This plate closes the lower end of a 152.4 mm square mast and carries a slewing ring and its drive; from the mast's axis, with x to the right and y to the back, the ring takes eight M10 screws from below on a 110 mm circle, and a rotary union takes four M5 on 64 mm, with its hoses inside 50 mm. The drive's reducer stands on top, 180 mm out and 54° forward of +x, with a 60 mm pilot and four M6 on 70 mm; two buffer blocks, 51 x 19 mm, hang below with their centres at x = ±174, y = −74.5. The ring brings 10.7 kN of weight and 2.7 kN m in a hard stop; 40 a year.

One plate should hold mast, ring, union, drive and buffers, so that a single piece holds the gear centres once they are set. It is laser-cut from 19.05 mm S235; the threads and the reducer's seat are machined afterwards.

The worst ring screw sees 4 × 2.7 kN m / (8 × 110 mm) + 10.7 / 8 = about 14 kN. The plate is thick enough to thread directly, with 16 mm of M10 engaged and no nuts inside the mast.

The outline follows the loads. Ears reach to x = ±208 at the front, which leaves room for welds round the buffer blocks. A rounded nose of 55 mm radius surrounds the reducer, with 17 mm of metal outside its screw holes.

The pilot is bored with a small lead-in, because it holds the pinion 180 mm from the mast's axis. Nothing on the plate centres the ring, whose M10 screws pass through 11 mm holes and let it shift 0.5 mm either way; it is set to the right backlash with the pinion before they are tightened.

CAD program (OpenSCAD, mm):

```openscad
// Mast foot.

$fn = 96;

function circle(d, count, start = 45) =
    [for (k = [0 : count - 1]) let (t = start + 360 * k / count) d / 2 * [cos(t), sin(t)]];

T19 = 19.05;
CLEAR_M6 = 6.6;  // ISO 273, medium
LEAD_IN = 0.5;
PL80_PILOT = 60;
PL80_CIRCLE = 70;
WRIST_PINION = [3, 20];  // module, teeth
SLEW_GEAR = [3, 100];

function pitch_r(gear) = gear[0] * gear[1] / 2;

SLEW_INNER = circle(110, 8, 22.5);
WRIST_DRIVE_TURN = -54;
WRIST_DRIVE_R = pitch_r(SLEW_GEAR) + pitch_r(WRIST_PINION);
UNION_SCREWS = circle(64, 4);
UNION_HOLE = 50;
MAST_FOOT_CORNERS = [[208, -100], [208, -30], [175, 30], [175, 100]];  // those of its right half
MAST_FOOT_NOSE = 55;
CORNER_R = 12;
eps = 0.01;

// The chamfer at the top of a pilot bore.
module lead_in(d) {
    translate([0, 0, -LEAD_IN - eps])
        cylinder(h = LEAD_IN + 2 * eps, r1 = d / 2 - eps, r2 = d / 2 + LEAD_IN + eps);
}

module holes(points, d) {
    for (p = points)
        translate(p) circle(d = d);
}

function shifted(points, by) = [for (p = points) p + by];

drive = circle(2 * WRIST_DRIVE_R, 1, WRIST_DRIVE_TURN)[0];

module plate() {
    // rounds the outer and the inner corners alike
    offset(r = CORNER_R) offset(r = -2 * CORNER_R) offset(delta = CORNER_R)
        polygon(concat(
            MAST_FOOT_CORNERS,
            [for (i = [3 : -1 : 0]) [-MAST_FOOT_CORNERS[i][0], MAST_FOOT_CORNERS[i][1]]]
        ));
    hull()
        holes([[0, 0], drive], 2 * MAST_FOOT_NOSE);
}

difference() {
    linear_extrude(height = T19)
        difference() {
            plate();
            holes([[0, 0]], UNION_HOLE);
            holes(UNION_SCREWS, 5);
            holes(SLEW_INNER, 10);
            holes([drive], PL80_PILOT);
            holes(shifted(circle(PL80_CIRCLE, 4, 45 + WRIST_DRIVE_TURN), drive), CLEAR_M6);
        }
    translate([drive[0], drive[1], T19])
        lead_in(PL80_PILOT);
}
```
